This body holds one side's optics in folding binoculars and swings on the bridge. Origin: optical axis, front end; x outward, y back, z up, mm.

- Aluminium objective cell, 28.97 h7, slides within y 8.9–47.4; its spring (24.4 across) bears at y 55.
- Front ring: 29.6 across, y 1.4–8.5.
- Prism holder: 26.8 across, y 57.5–75, shifts 0.6. Wave spring in front, 27.5 across, from y 56.5. Two M2 adjusting screws: y 65, 57° and 147° below +x.
- Eyepiece mount: 27.95 nose with a 26 x 1 O-ring, shoulder y 77.7, M30 x 1 to y 84.
- Hinge: x -23, z 12.5. Dowel 3 m6, y 15.5–21; shoulder screw 3.98/M3 entering at y 61.5, seated 2.5 deep.
- Bridge stops: x -19.3 open; x -26.4, z 7–9 after folding 60°; 2 N m.
- Drive pin, 4 thick, towards the hinge, centred at y 26.4–30.9; seal flange 9.2 wide, seated at radius 16.
- Flank, 12° below level: trim 10.4 wide; strap eye with 2.4 pegs, 6 apart, y 68.6, 150 N.
- -10 to 50 °C; 60,000 yearly.

The cell has 0.03 mm of clearance and must slide at -10 °C. A plastic bore would shrink onto it, so the barrel is aluminium A380, die-cast, then bored and reamed.

Two tapered cores meet at a 1.5 mm baffle with a 16 mm hole. Its front face carries the focus spring and its rear face the wave spring. The bore is 29 H7 in front and 28 behind, in a skin of 17 mm radius, so the wall is mostly 2.5 to 3 mm, thinner under the trim, behind the shoulder's pockets and at both ends.

A shoulder reaches over to the bridge, and its inner wall is the open stop. Pockets core it out to save metal. Below it stand two lugs, faced and reamed for the dowel and the shoulder screw; the lugs' lower edge is the folded stop.

The drive pin's slot is 7.5 mm wide, with a wider seat at radius 16 for the seal's flange. A shallow recess takes the trim, and two 2.5 mm holes take the pegs. The outside is painted red and the inside matt black, but the sliding bore and the threads stay bare.

CAD program (CadQuery, mm):

```python
"""Left barrel."""

import math
import cadquery as cq

AXIS_X = 40
BARREL_R = AXIS_Z = 17
HINGE_X, HINGE_Z = 17, 29.5
HINGE = cq.Vector(HINGE_X - AXIS_X, HINGE_Z - AXIS_Z)  # from the optical axis
HINGE_ANGLE = math.degrees(math.atan2(HINGE.y, HINGE.x))
DRAFT = 1
CAST_DRAFT = 2
PIN_RUN_D = 3.02
FRAME_Y0 = 11
FRONT_WALL = 4.5
FRONT_WALL_Y = FRAME_Y0 + FRONT_WALL
EAR_Y0 = 62
WASHER = 0.5
LUG_R = 3.5
LUG_L = 5
REAR_LUG_L = 8
LUG_Y0, LUG_Y1 = FRONT_WALL_Y + 0.6, EAR_Y0 - WASHER
PIVOT_BORE = 4
PIVOT_SEAT = 2.5
PIVOT_THREAD = 3
PIVOT_DRILL = 3.9
PIVOT_REAM_L = 2
STOCK = 0.25  # on cast faces that are machined
NEAR, FAR = 1.6, 2.9  # forward to 2.8 m; infinity lies 1.4 back
ARM_Y = 28
OVERRUN = 0.4  # room for the drive pin beyond the focus stops
SLOT_Y, SLOT_L, SLOT_W = ARM_Y + (FAR - NEAR) / 2, NEAR + FAR + OVERRUN, 7.5
SEAL_SEAT = 16
SEAL_SEAT_W = 9.525
PRISM_Y = 59
BARREL_L, MOUTH = 84, 29.8
BORE, BORE_L, REAR_BORE, BAFFLE_D, BAFFLE_T = 29, 54, 28, 16, 1.5
NECK_R, RIM_R = 15.9, 1.2
SEAM_X, SEAM_GAP, BRIDGE_Y0, BRIDGE_Y1 = 20.4, 0.3, 2, 72.5
WALL_X = SEAM_X + SEAM_GAP - AXIS_X  # the shoulder's inner wall
LEAN = 12  # the side panel faces this far below level, and the crease lies square to it
DIE_LEAN = 15  # the die opens this far below level
BARREL_ROWS = [  # y, then heights above the axis: beside the crease, in the finger hollow, at the seam
    (-1, 16.65, 16.65, 16.5), (12, 16.85, 17, 18.5), (24, 16.98, 17, 19.3), (36, 17, 16.8, 19.6),
    (48, 17, 16.7, 19.6), (60, 17.05, 17.1, 19.9), (66, 17.1, 17.7, 20.35), (BRIDGE_Y1, 17.1, 17.9, 21)]
NECK_ROWS = [(73.3, 16.98, 0.5), (75, 16.9, 0.17), (78, 16.7, 0.02), (81, 16.35, 0), (BARREL_L, NECK_R, 0)]  # y, radius, share of the shoulder
SHOULDER_POCKETS = [(7.5, LUG_Y0 - 0.8, 6, 10.9), (LUG_Y0 + LUG_L + 0.2, 40, 0.3, 12.1), (41.5, LUG_Y1 - REAR_LUG_L - 0.2, 0.3, 12.4),
                    (LUG_Y1 + 0.8, BRIDGE_Y1 - 1.8, 6, 11.8)]  # from y, to y, lower and upper edge
PANEL_Y0 = 7.8
PANEL_Y1 = 71.6
PANEL_W = 10.4
PANEL_R = 16.2
PANEL_GAP = 0.1
EYE_FOOT_L = 6
PEG_HOLE = 2.5
PEG_SPACING = 6
PEG_Y = PANEL_Y1 - EYE_FOOT_L / 2
FRONT_RING_Y = 1.4
FRONT_RING_L = 7.1
MOUTH_L = FRONT_RING_Y + FRONT_RING_L
HOLDER_L = 17.5
HOLDER_WALL = 1.5
HOLDER_Y = PRISM_Y - HOLDER_WALL
WAVE_H = 1
PRISM_SEAT = HOLDER_Y - WAVE_H
BAFFLE_Y = PRISM_SEAT - BAFFLE_T
PRISM_SCREW_Y = 65
PUSH_ANGLE = 90 - LEAN
PRISM_SCREW_ANGLES = (PUSH_ANGLE - 135, PUSH_ANGLE + 135)
MOUNT_Y = HOLDER_Y + HOLDER_L
MOUNT_THREAD = 30
MOUNT_PITCH = 1
MOUNT_TAP_L = 4.8
MOUNT_NOSE_L = 2.7
MOUNT_SEAT = MOUNT_Y + MOUNT_NOSE_L
LEAD_IN = 0.2
SCREW_D = 2


def tan(degrees):
    return math.tan(math.radians(degrees))


def polar(radius, angle):
    a = math.radians(angle)
    return cq.Vector(radius * math.cos(a), radius * math.sin(a))


def across(y):
    """The plane square to the barrels at y, facing the front."""
    return cq.Plane(origin=(0, y, 0), xDir=(1, 0, 0), normal=(0, -1, 0))


def radial(angle, radius, y=0):
    """The plane that faces away from a barrel's axis at an angle above level; its x runs along the barrel."""
    out = polar(1, angle)
    return cq.Plane(origin=(radius * out.x, y, radius * out.y), xDir=(0, 1, 0), normal=(out.x, 0, out.y))


def turned(outline, rounds=()):
    """A round body along the barrel from (diameter, y) corners; rounds are (corner, radius)."""
    points = [cq.Vector(d / 2, y) for d, y in outline]
    half = cq.Wire.makePolygon(points, close=True)
    for k, radius in rounds:
        corner = min(half.Vertices(), key=lambda v: (v.Center() - points[k]).Length)
        half = half.fillet2D(radius, [corner])
    return cq.Workplane("XY").add(half).toPending().revolve(360, (0, 0, 0), (0, 1, 0))


def sleeve(outside, bore, length):
    return turned([(bore, 0), (outside, 0), (outside, length), (bore, length)])


def drafted(plane, outline, height, taper):
    """A prism on the plane with sharp corners kept; it narrows by the taper."""
    end = outline.offset2D(-abs(height) * tan(taper), "intersection")[0].moved(cq.Location((0, 0, height)))
    return cq.Workplane(obj=cq.Solid.makeLoft([outline, end]).moved(cq.Location(plane)))


def barrel_section(y, radius, ridge, hollow, seam, shoulder=1):
    """A circle with a shoulder that reaches over to the bridge."""
    def rim(angle):
        return polar(radius, angle - LEAN)

    def blend(angle, x, z):
        return rim(angle) + (cq.Vector(x, z) - rim(angle)) * shoulder

    edge, foot = blend(150, WALL_X, seam), blend(158, WALL_X, max(14, seam - 5))
    top = [blend(99, 0.9, ridge), blend(115, -4, hollow), blend(132, -11.5, (hollow + seam) / 2), edge]
    return (
        cq.Workplane(across(y))
        .moveTo(rim(180).x, rim(180).y)
        .threePointArc(rim(315), rim(90))
        .spline(top, parameters=[0, 1, 2.8, 5.4, 8], includeCurrent=True)
        .lineTo(foot.x, foot.y)
        .spline([blend(167, -17.8, 10), blend(174, -16.5, 6.3), rim(180)], parameters=[0, 4.3, 8.2, 11], includeCurrent=True)
        .close()
        .val()
    )


def panel_shape(gap, outer_r, end, draft):
    """The side panel's outline, widened by gap, on the barrel's flank."""
    w = PANEL_W / 2 + gap
    outline = (
        cq.Workplane("XY")
        .moveTo(PANEL_Y0 + 4, w)
        .lineTo(end, w)
        .lineTo(end, -w)
        .lineTo(PANEL_Y0 - gap, -w)
        .threePointArc((PANEL_Y0 - gap, 0.5), (PANEL_Y0 + 4, w))
        .close()
        .val()
    )
    outline = outline.fillet2D(1.5 + gap, sorted(outline.Vertices(), key=lambda v: v.X)[:2])
    panel = drafted(radial(-LEAN, PANEL_R - 1.2), outline, 4, -draft)
    return panel.intersect(sleeve(2 * outer_r, 2 * PANEL_R, BARREL_L))


def panel_recess():
    return panel_shape(PANEL_GAP, BARREL_R + 3, PANEL_Y1 + 0.6, DIE_LEAN - LEAN + DRAFT)  # more room at the rear end


def shoulder_pockets():
    """Core out the shoulder"""
    pockets = cq.Workplane("XY")
    for y0, y1, low, top in SHOULDER_POCKETS:
        outline = cq.Workplane("XY").moveTo((y0 + y1) / 2, -(top + low) / 2).rect(y1 - y0, top - low).val()
        outline = outline.fillet2D(1.2, outline.Vertices())
        pockets = pockets.union(drafted(radial(180 - DIE_LEAN, 24), outline, -12, 2.5))
    return (
        pockets
        .cut(cq.Workplane("XZ").circle(BARREL_R - 0.9).extrude(BARREL_L, both=True))
        # a thicker wall under the slot seal
        .cut(cq.Workplane(across(SLOT_Y)).circle(BARREL_R - 0.3).extrude(12, both=True))
    )


def barrel_blank():
    """The left barrel's outside as cast, with stock on the lugs."""
    body = [barrel_section(y, BARREL_R, *heights) for y, *heights in BARREL_ROWS]
    neck = [barrel_section(y, r, *BARREL_ROWS[-1][1:], share) for y, r, share in NECK_ROWS]
    sweep_back = (  # the shoulder's front sweeps back to the bridge
        cq.Workplane("XY")
        .moveTo(20, 0)
        .lineTo(-6, 0)
        .tangentArcPoint((WALL_X - 1, BRIDGE_Y0 + 0.3), relative=False)
        .lineTo(WALL_X - 1, -2)
        .lineTo(20, -2)
        .close()
        .extrude(20, both=True)
    )
    return (
        cq.Workplane(obj=cq.Solid.makeLoft(body))
        .cut(sweep_back)
        .edges()
        .filter(lambda e: e.BoundingBox().ymax < 3 and abs(e.Center().x + 6) > 0.01)
        .fillet(RIM_R)
        .union(cq.Workplane(obj=cq.Solid.makeLoft([body[-1], *neck])))
        .cut(shoulder_pockets())
        .union(barrel_lugs())
    )


def barrel_lugs():
    """Two hinge lugs; their lower edge is the stop when folded"""
    under = HINGE + polar(LUG_R, HINGE_ANGLE + 90)
    root = under - polar(11, HINGE_ANGLE)
    lugs = (
        cq.Workplane(across(0))
        .moveTo(HINGE.x, HINGE.y + LUG_R)
        .lineTo(HINGE.x + 8, HINGE.y + LUG_R)
        .lineTo(root.x, root.y)
        .lineTo(under.x, under.y)
        .threePointArc((HINGE.x - LUG_R, HINGE.y), (HINGE.x, HINGE.y + LUG_R))
        .close()
        .extrude(-BARREL_L)
    )
    lengths = cq.Workplane("XY")
    for y, length in ((LUG_Y0 - STOCK, LUG_L), (LUG_Y1 + STOCK - REAR_LUG_L, REAR_LUG_L)):
        outline = cq.Workplane("XY").moveTo(y + length / 2, 0).rect(length, 40).val()
        lengths = lengths.union(drafted(radial(180 - DIE_LEAN, 29), outline, -16, -DRAFT))
    return lugs.intersect(lengths)


def barrel_cores():
    """The two tapered cores, which meet at the baffle"""
    mouth, end, baffle, seat = BORE - 2 * STOCK, REAR_BORE - 2 * STOCK, BAFFLE_Y, PRISM_SEAT + STOCK
    front = turned([(0, -1), (mouth, -1), (mouth - 2 * baffle * tan(1.3), baffle), (BAFFLE_D + 0.4, baffle), (BAFFLE_D, seat), (0, seat)], [(2, 0.8)])
    rear = turned([(0, seat), (end - 2 * (BARREL_L - seat) * tan(CAST_DRAFT), seat), (end, BARREL_L + 1), (0, BARREL_L + 1)], [(1, 0.8)])
    return [front, rear]


def machined_barrel():
    tapped, minor = BARREL_L - MOUNT_TAP_L, MOUNT_THREAD - MOUNT_PITCH
    bores = [turned([(0, -1), (MOUTH, -1), (MOUTH, MOUTH_L), (BORE, MOUTH_L), (BORE, BORE_L), (0, BORE_L)]),
             turned([(0, PRISM_SEAT), (REAR_BORE, PRISM_SEAT), (REAR_BORE, MOUNT_SEAT - LEAD_IN / tan(30)), (REAR_BORE + 2 * LEAD_IN, MOUNT_SEAT),
                     (minor, MOUNT_SEAT), (minor, tapped), (MOUNT_THREAD, tapped), (MOUNT_THREAD, BARREL_L), (0, BARREL_L)])]
    barrel = barrel_blank()
    for tool in (*barrel_cores(), panel_recess(), *bores):
        barrel = barrel.cut(tool)
    for y, way in ((LUG_Y0, 1), (LUG_Y1, -1)):  # faced, reamed and tapped lugs
        barrel = barrel.cut(cq.Workplane(across(y)).moveTo(WALL_X - 0.1 - 5, HINGE.y).rect(10, 16).extrude(way))
    for y, d, depth in ((LUG_Y0, PIN_RUN_D, -LUG_L - 1), (LUG_Y1, PIVOT_BORE, PIVOT_REAM_L),
                        (LUG_Y1, PIVOT_DRILL, PIVOT_SEAT), (LUG_Y1, PIVOT_THREAD, REAR_LUG_L + 1)):
        barrel = barrel.cut(cq.Workplane(across(y)).moveTo(HINGE.x, HINGE.y).circle(d / 2).extrude(depth))
    for floor, width, height in ((13, SLOT_W, 4), (SEAL_SEAT, SEAL_SEAT_W, 9)):  # the drive pin's slot and its seal's seat
        barrel = barrel.cut(cq.Workplane(radial(HINGE_ANGLE, floor, SLOT_Y)).slot2D(SLOT_L + width, width).extrude(height))
    for a in PRISM_SCREW_ANGLES:  # for the prism screws
        barrel = barrel.cut(cq.Workplane(radial(a, 12, PRISM_SCREW_Y)).circle(SCREW_D / 2).extrude(6))
    return barrel


peg_holes = (  # for the strap eye
    cq.Workplane(radial(-LEAN, 12, PEG_Y))
    .pushPoints([(0, -PEG_SPACING / 2), (0, PEG_SPACING / 2)])
    .circle(PEG_HOLE / 2)
    .extrude(6)
)

result = machined_barrel().cut(peg_holes)
```
